On a heated carrier stand four loose quarter blocks that together measure Ø154 mm, and something must keep them from sliding off while any one of them can still be lifted straight out, hot, in a gloved hand. The carrier is an aluminium disc, Ø158 mm and 5 mm thick at its edge, with an external M158 × 1 thread over that thickness; the blocks rest on its top face and are 23 to 34.7 mm tall. The part comes off by hand for washing, may be used to lift the whole 16 N load, works beside a plate at up to 340 °C, and must clear a support rod whose near side is 89.6 mm from the axis. Yearly need: 5,000.

The ring must screw off by hand after many heatings, so it is the same metal as the carrier, 6061 aluminium, and the thread neither tightens nor loosens as both grow. It is turned from tube, because solid bar would lose over 90% as swarf, and anodised.

It stands 14 mm above the seat. That holds the blocks by their feet and leaves the lowest one 9 mm proud. It does not let every block be lifted out: the 23 mm and 29 mm ones each stand between taller neighbours, 0.3 mm away, so a glove reaches only their outer face and has nothing to pinch against. A lower ring would not cure this. So the blocks' designer is asked to give these two an M4 thread, 8 mm deep, in the mouth of their Ø3.2 mm probe hole, opened to Ø3.3 mm for the tap, and to add a screw-in lifting handle to the set; the Ø3 mm probe still passes through the thread. The handle needs a stem Ø8 mm and 60 mm long, to pass between the vials and keep the glove above them: the tallest stand 52 mm over the lowest block. With it both blocks lift straight out, and the ring needs no change. The bore is Ø155 mm for the first 3 mm, which gives the blocks 0.5 mm of play, then flares to Ø157 mm so that a block lowered slightly off centre finds its way in.

Below the seat the ring laps the carrier's edge by 4.5 mm, so it does not stick out underneath. Three turns of thread are enough for 16 N. A relief 1.5 mm long lets the threading tool run out before the shoulder, which then seats on the carrier's top face. The outside is Ø162 mm, leaving 2 mm of wall over the thread.

The part in build123d (millimetres):

```python
"""Retaining ring."""

from build123d import *

CARRIER_FLANGE = 158
RING_D, RING_MOUTH, RING_H = 162, 157, 18.5
RING_BORE = 155
RING_LAND = 3
RING_LAP = 4.5
RING_RELIEF = 1.5


def turned(*profile):
    """A piece of revolution from its (radius, z) corners."""
    with BuildPart() as piece:
        with BuildSketch(Plane.XZ):
            Polygon(*profile, align=None)
        revolve(axis=Axis.Z)
    return piece.part


BREAK = 0.5
RING_UNDERCUT = CARRIER_FLANGE + 0.4

bore, mouth, seat, undercut, outer, top = RING_BORE / 2, RING_MOUTH / 2, CARRIER_FLANGE / 2, RING_UNDERCUT / 2, RING_D / 2, RING_H - RING_LAP

result = turned((bore, 0), (undercut, 0), (undercut, -RING_RELIEF), (seat, -RING_RELIEF), (seat, -RING_LAP), (outer - BREAK, -RING_LAP), (outer, BREAK - RING_LAP),
              (outer, top - BREAK), (outer - BREAK, top), (mouth + BREAK, top), (mouth, top - BREAK), (bore, RING_LAND))
```
